- Turns with a servo and carries an ultrasonic ranger; links the ranger's four pins to a loose lead.
- Datum: pan axis, on top of the servo's arm; the ranger looks towards −x.
- Arm: 28 × 5 mm along y, with 1.7 mm pilot holes at y ±10 mm. Its central screw, head 4.2 mm, goes in after the board is on the arm.
- Ranger: upright module, 45 × 20 mm, 9 g, plugged from above into a four-way socket 2.5 mm deep, pins along y at 2.54 mm pitch.
- Lead: a four-way plug at 2.54 mm pitch, standing 16.5 mm high.
- Sweep: 90° each way; keep the board within 30 mm of the axis.
- Load: 20 N down on the ranger's socket.
- Indoors; 6,000 a year.

Two connectors and an arm have to share a small turning board. I put the ranger's socket 14 mm ahead of the axis and the lead's header 12.5 mm behind it. That leaves the middle open for a screwdriver and keeps the tall plug away from the ranger's back.

A 5 mm hole on the axis lets the servo's 4.2 mm screw head through to the arm, so the head can be fitted complete and removed with one screw. Two 2.4 mm holes at y ±10 mm take the screws into the arm.

The board is etched and routed from 1.6 mm FR4, 33 × 32 mm. Plugging in the ranger bends it over the arm's edge: 20 N × 11.5 mm ÷ (32 × 1.6² / 6) = 17 MPa, which is low. Corners are rounded to 1.5 mm, and the farthest stays within 25 mm of the axis.

The part in CadQuery (millimetres):

```python
"""Head board."""

import cadquery as cq

LEFT, RIGHT = -1, 1
SIDES = (LEFT, RIGHT)
BOARD = 1.6
TAPPER_HOLE = 2.4
HORN_HOLES = [(0, s * 10) for s in SIDES]
HEAD_X, HEAD_WIDE = (-18, 15), 32
PITCH = 2.54
PIN_HOLE = 1


def row(count, pitch=PITCH):
    return [((k - (count - 1) / 2) * pitch, 0) for k in range(count)]


class Seat:
    """Where a soldered piece stands on its board, its pins and the size of their holes."""

    def __init__(self, x, y, turn, pins, drill=PIN_HOLE):
        self.x, self.y, self.turn = x, y, turn
        self.pins, self.drill = pins, drill

    @property
    def place(self):
        return cq.Location((self.x, self.y, BOARD), (0, 0, 1), self.turn)

    @property
    def holes(self):
        return [(self.place * cq.Location((*pin, 0))).toTuple()[0][:2] for pin in self.pins]


HEAD_SEATS = {"ranger": Seat(-14, 0, 90, row(4)), "lead": Seat(12.5, 4.5, 90, row(4))}


def drill_pins(board, seats):
    """Drills the board for the pieces on those seats."""
    for seat in seats.values():
        holes = cq.Workplane("XY").pushPoints(seat.holes).circle(seat.drill / 2).extrude(BOARD)
        board = board.cut(holes)
    return board


board = (
    cq.Workplane("XY")
    .center(sum(HEAD_X) / 2, 0)
    .rect(HEAD_X[1] - HEAD_X[0], HEAD_WIDE)
    .extrude(BOARD)
    .edges("|Z")
    .fillet(1.5)
    .faces(">Z")
    .workplane(origin=(0, 0, BOARD))
    .hole(2 * 2.5)  # clears the horn's screw
    .pushPoints(HORN_HOLES)
    .hole(TAPPER_HOLE)
)

result = drill_pins(board, HEAD_SEATS)
```
